Four legs of a walking machine are swung by push rods of one common length; at two machines a year, that makes eight rods.

Each rod joins two ball joints whose centres lie 344 to 351 mm apart, depending on the leg. Both joints have an M6 female thread that starts 30 mm from the ball's centre and runs 14 mm inward. The fitter sets the length by screwing the joints in or out, and locks the outer one with a nut 3 mm thick.

The load changes direction at every step. It reaches 1.8 kN walking straight and 2.8 kN at full steering lock, push or pull. The rods are exposed to dust, and to damp air in storage.

Buckling decides this rod. At 351 mm between the balls, a plain 6 mm bar would buckle at 1.1 kN, far below the 2.8 it must push. A body of 8.5 mm carries 4.3 kN, a factor of 1.5.

The ends go down to 6 mm over 20 mm, with 18 mm of M6 thread. That covers the joint's thread and the lock nut in every setting. With a length of 309 mm, the rod enters each joint by 9 mm at the longest setting and by nearly 13 at the shortest, so one length serves all four legs.

The thread's stress area of 20 mm² sees 140 MPa from 2.8 kN, and 90 from 1.8. The load reverses at each step, and a cut M6 thread lasts for good only up to about ±60 MPa, even in strong steel. So I use 42CrMo4 bar that is already quenched and tempered, and the threads must be rolled into it, not cut, on ends turned to 5.3 mm. Rolled so, they bear about ±100 MPa for good, which covers walking straight. At full lock they last some 300,000 strides, and the rods must be renewed before that. The rod is turned from bar, with a short cone between neck and body, and zinc plated against damp.

The part in CadQuery (millimetres):

```python
"""Long stride rod."""

import cadquery as cq

ROD_THREAD = 6
LONG_ROD = 309
ROD_D = 8.5
ROD_NECK = 20

length = LONG_ROD

d = ROD_THREAD
result = (
    cq.Workplane("XY")
    .circle(d / 2)
    .extrude(length)
    .faces("<Z or >Z")
    .chamfer(0.5)
    .union(
        cq.Workplane("XZ")
        .moveTo(0, ROD_NECK)
        .lineTo(d / 2, ROD_NECK)
        .lineTo(ROD_D / 2, ROD_NECK + 1)
        .lineTo(ROD_D / 2, length - ROD_NECK - 1)
        .lineTo(d / 2, length - ROD_NECK)
        .lineTo(0, length - ROD_NECK)
        .close()
        .revolve(360, (0, 0, 0), (0, 1, 0))
    )
)
```
